Below the knee of a wooden walking horse's foreleg, one link turns on a 3 mm pin at (0, 0) that stands in the link above, and itself carries the forearm's pin at (19, -5) and the hoof's heel pin at (51, 0), as seen from outside. Behind it a spacer ends at height 0 and the first pin's head sits at 3.8 mm; forearm and hoof both start at 4.3, on 3 mm pins 7 mm long with heads at 8.0 and screw heads 4 mm across and 0.5 thick inside. Forces reach 10 N at a pin, the joints cycle 40 times a minute in a dry room, washers are to be avoided, and the shop makes 600 a year.

Two of the three pins live in this link, so two eyes are seats and one is a bearing. The seats are 3.02 mm holes with a 0.6 mm pad on the outer face, which holds forearm and hoof off with 0.1 mm of play. Behind each seat a recess 0.9 mm deep lets the screw bear on its 7 mm pin and sinks the head. The first hole is 3.1 mm and runs.

Bending peaks at the middle pin. With 10 N at the first pin, 19.6 mm away, it is 196 N mm on about 26 mm³, or 7.5 MPa. Beech carries this along the grain, so the bars can stay 7 mm wide and 3.5 thick, like a real shin. The long bar to the heel is bowed by 2 mm, and the short upper bar is straight.

The link is routed from a planed board with 1 mm rounded edges. Pads and recesses on opposite faces make it handed.

CAD program (FreeCAD, mm):

```python
"""Near fore cannon. z = 0 is its inner face, which has 0.1 mm of play to the spacer behind and so lies at the brief's height 0.1."""

import FreeCAD as App
import Part
from FreeCAD import Vector
import math

BODY_GAP, PLATE_T, EDGE_R = 20, 5, 1
LINK_T, LINK_W, EYE_D, BLEND_R, LAYER = 3.5, 7, 10, 1.6, 4.2
DISC_T, PLATE_GAP = 6, 1.7  # discs and arches, the first layer, are thicker to seat the long pins, and stand clear of the plate
PAD_D = 6.8  # the links carry their own spacers: a pad toward the next layer
PIN_D = 3
FLOAT, HEAD_FLOAT = 0.1, 0.2  # at each spacer and under the head
LEAD_IN = 0.3
SNUG, FREE = 0.02, 0.1  # a pin slips into the innermost link and runs in the others, all reamed
KEEPER_HEAD = (4, 0.5)
SINK_PLAY = 0.2
BODY_HALF = BODY_GAP / 2 + PLATE_T

start, middle, end = Vector(0, 0, 0), Vector(19, -5, 0), Vector(51, 0, 0)
BOW = 2  # of the second bar, toward -y

# centre line of the bowed bar
chord = end - middle
bow_r = (chord.Length ** 2 / 4 + BOW ** 2) / (2 * BOW)
bow_dir = Vector(chord.y, -chord.x, 0).normalize()
bow_centre = (middle + end) * 0.5 - bow_dir * (bow_r - BOW)


def blend(pin, centre, foot):
    """Three points of an inside corner's rounding, from the eye to the bar."""
    on_eye = pin + (centre - pin) * (EYE_D / 2 / (EYE_D / 2 + BLEND_R))
    toward = (on_eye - centre) + (foot - centre)
    toward.normalize()
    return on_eye, centre + toward * BLEND_R, foot


def straight_blend(pin, other, side):
    """side is 1 to the left of the way from pin to other, -1 to the right."""
    along = (other - pin).normalize()
    across = Vector(-along.y, along.x, 0) * side
    height = LINK_W / 2 + BLEND_R
    reach = math.sqrt((EYE_D / 2 + BLEND_R) ** 2 - height ** 2)
    base = pin + along * reach
    return blend(pin, base + across * height, base + across * (LINK_W / 2))


def bowed_blend(pin, turn, side):
    """turn is the sense from pin into the bar, side is 1 on the outside of the bow and -1 on the inside."""
    r = bow_r + side * (LINK_W / 2 + BLEND_R)
    reach = EYE_D / 2 + BLEND_R
    angle = math.acos((bow_r ** 2 + r ** 2 - reach ** 2) / (2 * bow_r * r))
    spoke = pin - bow_centre
    angle = math.atan2(spoke.y, spoke.x) + turn * angle
    ray = Vector(math.cos(angle), math.sin(angle), 0)
    return blend(pin, bow_centre + ray * r, bow_centre + ray * (bow_r + side * LINK_W / 2))


def arc(a, b, c):
    return Part.Arc(a, b, c).toShape()


def link_outline():
    """Bars from pin to pin, with an eye at each and the inside corners rounded."""
    eye_r = EYE_D / 2
    start_low = straight_blend(start, middle, -1)
    start_high = straight_blend(start, middle, 1)
    left_low = straight_blend(middle, start, 1)
    left_high = straight_blend(middle, start, -1)
    right_low = bowed_blend(middle, 1, 1)
    right_high = bowed_blend(middle, 1, -1)
    end_low = bowed_blend(end, -1, 1)
    end_high = bowed_blend(end, -1, -1)
    edges = [
        arc(*start_low),
        Part.LineSegment(start_low[2], left_low[2]).toShape(),
        arc(*reversed(left_low)),
        arc(left_low[0], middle + Vector(0, -eye_r, 0), right_low[0]),
        arc(*right_low),
        arc(right_low[2], bow_centre + bow_dir * (bow_r + LINK_W / 2), end_low[2]),
        arc(*reversed(end_low)),
        arc(end_low[0], end + Vector(eye_r, 0, 0), end_high[0]),
        arc(*end_high),
        arc(end_high[2], bow_centre + bow_dir * (bow_r - LINK_W / 2), right_high[2]),
        arc(*reversed(right_high)),
        arc(right_high[0], middle + Vector(0, eye_r, 0), left_high[0]),
        arc(*left_high),
        Part.LineSegment(left_high[2], start_high[2]).toShape(),
        arc(*reversed(start_high)),
        arc(start_high[0], start + Vector(-eye_r, 0, 0), start_low[0]),
    ]
    return Part.Face(Part.Wire(edges))


def board_piece(outline, thickness, eyes):
    """A piece cut from a planed board: rounded edges, and pin holes with their spacers and lead-ins."""
    piece = outline.extrude(Vector(0, 0, thickness))
    piece = piece.makeFillet(EDGE_R, [e for e in piece.Edges if e.BoundBox.ZLength < 0.1])
    for pin, (d, spacer, sink) in eyes:
        top = thickness + spacer
        if spacer:
            pad = Part.makeCylinder(PAD_D / 2, spacer, pin + Vector(0, 0, thickness))
            piece = piece.fuse(pad).removeSplitter()
        piece = piece.cut(Part.makeCylinder(d / 2, top + 2, pin + Vector(0, 0, -1)))
        piece = piece.cut(Part.makeCone(d / 2, d / 2 + LEAD_IN, LEAD_IN, pin + Vector(0, 0, top - LEAD_IN)))
        if sink is None:
            piece = piece.cut(Part.makeCone(d / 2 + LEAD_IN, d / 2, LEAD_IN, pin))
        elif sink:
            piece = piece.cut(Part.makeCylinder((KEEPER_HEAD[0] + SINK_PLAY) / 2, sink, pin))
    return piece


def layer_face(layer):
    """How far a layer's outer face lies from the middle plane."""
    return BODY_HALF + PLATE_GAP + DISC_T + (layer - 1) * LAYER


def layer_back(layer):
    return layer_face(layer) - LINK_T


def spacer_between(inner, outer):
    return layer_back(outer) - layer_face(inner) - FLOAT


def grip(inner, outer):
    """From under a pin's head to the back of the innermost piece."""
    return layer_face(outer) + HEAD_FLOAT - layer_back(inner)


def seat(inner, outer):
    """The innermost eye on a thin pin. These pins come in whole millimetres, and the screw's head is sunk by the rest."""
    return PIN_D + SNUG, spacer_between(inner, outer), grip(inner, outer) % 1


RUNS = (PIN_D + FREE, 0, None)

result = board_piece(link_outline(), LINK_T, [(start, RUNS), (middle, seat(3, 4)), (end, seat(3, 4))])
Part.show(result)
```
